When a drone's arm folds, it tugs at the three wires of its motor. Something must grip them just before they reach their solder joints on the circuit board.

- Three wires side by side, each 0.7 mm over soft insulation, 2.3 mm over all three.
- They are threaded through before soldering, while their ends are bare of plugs.
- There are four places, each on a flat plastic floor. At the two front ones the wires run 1.5 mm above the floor, at the two rear ones 2.7 mm.
- At the front a circuit board lies 5.9 mm above the floor.
- The insulation must not be cut, and there is no room for a tool once the wires are in.
- 400,000 a year; the same piece should serve all four places.

A soft grip without a tool points to rubber that is simply tighter than the wire. The piece is a pressed rubber block with a flat slot, 2.3 mm wide and 0.6 mm high. The 0.7 mm wires are squeezed by 0.1 mm, and the soft wall spreads that over the 2 mm length without cutting the insulation.

The two wire heights would ask for two pieces. Instead the slot sits off centre in a block 4.2 mm high: its middle is 1.5 mm from one face and 2.7 mm from the other. Turned over, the same block suits the other floor, so one mould makes all 400,000. Its top stays 1.7 mm below the level of the front board.

The block is 4.2 mm wide, which leaves 0.95 mm of rubber at each end of the slot. Either flat face can be bonded to the floor.

The model, in build123d:

```python
"""Wire clamp."""

import functools
from build123d import *

CUT = Mode.SUBTRACT
WIRE_CLAMP = (4.2, 1.5, 2.7, 2)
WIRE_SLOT = (2.3, 0.6)


@functools.cache
def make_wire_clamp():
    """Its slot squeezes an arm's three wires, so that folding doesn't work their solder joints.

    The origin is the slot's middle and the wires run along z; a front floor lies at y = -1.5, a rear one at y = 2.7.
    """
    width, below, above, length = WIRE_CLAMP
    with BuildPart() as clamp:
        with BuildSketch():
            with Locations((0, (above - below) / 2)):
                RectangleRounded(width, below + above, 0.4)
            SlotOverall(*WIRE_SLOT, mode=CUT)
        extrude(amount=length / 2, both=True)
    return clamp.part


result = make_wire_clamp()
```
